Six times on every walking toy, 120,000 times a year, a rocking plastic leg has to be kept from sliding off the end of a smooth 3 mm steel pin. The leg's bore is 3.2 mm, and beyond its outer face at least 6.6 mm of the pin has its full diameter. Children fit and remove the stop themselves with a small hexagon key, choosing the end play as they do so; no drive load passes through it, but fingers touch it, so the metal must be lead-free and have no sharp outer edges.

The stop must clamp anywhere on a plain pin, which rules out a clip in a groove. A ring with a set screw does it and comes off again with the same key.

The ring is 9 mm across with a 3.1 mm bore, so it slides on easily and overlaps the leg's hole widely. Its wall of 2.95 mm gives an M3 cross thread nearly six turns, and a 3 mm set screw ends flush with the outside. At 6 mm long it leaves 1.5 mm of metal on each side of the thread. With 0.2 mm of play at the leg, at least 0.4 mm of the pin's full diameter is left over.

It is turned from lead-free mild steel bar, cross-tapped and nickel plated. The outer edges have 0.3 mm chamfers, and one end of the bore has a lead-in.

The model, in OpenSCAD:

```openscad
// Collar.

$fn = 96;

EDGE_BREAK = 0.3;
COLLAR_D = 9;
COLLAR_L = 6;
COLLAR_BORE = 3.1;
eps = 0.01;

// A hole from z0 up to z1, with a lead-in at z0.
module bore(d, z0, z1) {
    rotate_extrude()
        polygon([
            [0, z0 - eps],
            [d / 2 + EDGE_BREAK, z0 - eps],
            [d / 2 + EDGE_BREAK, z0],
            [d / 2, z0 + EDGE_BREAK],
            [d / 2, z1 + eps],
            [0, z1 + eps]
        ]);
}

// A cylinder standing on z = 0, with both rims chamfered.
module chamfered_cylinder(d, h, c) {
    rotate_extrude()
        polygon([
            [0, 0],
            [d / 2 - c, 0],
            [d / 2, c],
            [d / 2, h - c],
            [d / 2 - c, h],
            [0, h]
        ]);
}

module collar() {
    difference() {
        chamfered_cylinder(COLLAR_D, COLLAR_L, EDGE_BREAK);
        translate([0, 0, COLLAR_L])
            rotate([180, 0, 0])
                bore(COLLAR_BORE, 0, COLLAR_L);
        translate([0, 0, COLLAR_L / 2])
            rotate([-90, 0, 0])
                cylinder(r = 1.5, h = COLLAR_D);  // M3
    }
}

collar();
```
